Close the front end of a floor-mounted linear axis, where people walk past. The plate bolts to the end of an aluminium base profile 190 mm wide with walls 47 high and 3 mm bevels along its four outer edges, which has M5 threads at ±70, 7 up, and ±88, 39.5 up, measured from the centreline and the bed. Each wall has an outside groove 3 deep, from 17.5 to 22.5 up, that must stay open at the end. A dust cover butts against the plate from behind: flat at 72 up over 96 mm, then sloping to 64.5 up at ±76. Two belt-tensioning screws lie behind, their heads sunk below the profile's end, and must be hidden but reachable once the plate is off. It carries no working load. 150 are needed yearly.

With no load to carry, the outline does the work. It follows the base's walls, then runs in to the cover's shoulders and flat top, so it closes the gaps between walls and cover at this end and gives the cover a full face to butt on.

I mill it from 20 mm flat bar in 6061 and anodise it. That thickness takes M5 heads in 5.5 mm counterbores, just below the front, and leaves depth for a bevel 15 mm long at 20° along the top edge. The lower corners are rounded to 3 mm and tumbling breaks the edges, since shins and hands meet this end. That radius just covers the profile's bevels: with 10 mm, the profile's cut edge would stand about 2 mm out past the plate at both lower corners, towards passing feet.

A 5 mm cutter run through each side carries the wall grooves out to the front. The back is plain: the tension screws are already sunk, and four screws free the plate to reach them.

CAD program (CadQuery, mm):

```python
"""End plate."""

import math
import cadquery as cq

BOTH = (-1, 1)
CLEARANCE = {3: 3.4, 4: 4.5, 5: 5.5, 6: 6.6, 8: 9}
COUNTERBORE = {4: 8, 5: 9.5, 6: 11, 8: 14}


def mirrored(half):
    """The outline whose right half is given, from the bottom up."""
    return half + [(-x, z) for x, z in reversed(half)]


BASE_W = 190
BASE_H = 72
WALL_H = 47
PLATE_T = 20
SIDE = BASE_W / 2
EDGE, GROOVE_Z, SIDE_GROOVE = 3, (17.5, 22.5), 3
END_SCREWS = [(s * x, z) for s in BOTH for x, z in ((70, 7), (88, 39.5))]
COVER_FLAT = 48
COVER_EDGE = 76
COVER_EDGE_Z = 64.5
END_PLATE_R = EDGE  # its lower corners are blended, yet cover the profile's bevels
END_PLATE_OUTLINE = mirrored([(SIDE, 0), (SIDE, WALL_H - EDGE), (COVER_EDGE, COVER_EDGE_Z), (COVER_FLAT, BASE_H)])
BEVEL_L, BEVEL_ANGLE = 15, 20
GROOVE_WIDTH = GROOVE_Z[1] - GROOVE_Z[0]
END_PLATE_NOTCHES = [(s * (SIDE - SIDE_GROOVE + GROOVE_WIDTH / 2), sum(GROOVE_Z) / 2) for s in BOTH]  # the walls' grooves run out through it

# bevel between the shoulders
bevel = (
    cq.Workplane("YZ")
    .polyline([(0, BASE_H - BEVEL_L * math.tan(math.radians(BEVEL_ANGLE))), (BEVEL_L, BASE_H), (0, BASE_H)])
    .close()
    .extrude(COVER_FLAT, both=True)
)

plate = (
    cq.Workplane("XZ")
    .polyline(END_PLATE_OUTLINE)
    .close()
    .extrude(-PLATE_T)
    .edges("|Y").edges(">>Z[-2]").fillet(2)
    .edges("|Y").edges(">Z").fillet(4)
    .edges("|Y").edges("<Z").fillet(END_PLATE_R)
    .cut(bevel)
    .faces("<Y").workplane(origin=(0, 0, 0))
    .pushPoints(END_SCREWS)
    .cboreHole(CLEARANCE[5], COUNTERBORE[5], 5.5)
    .pushPoints(END_PLATE_NOTCHES)
    .hole(GROOVE_WIDTH)
)

result = plate
```
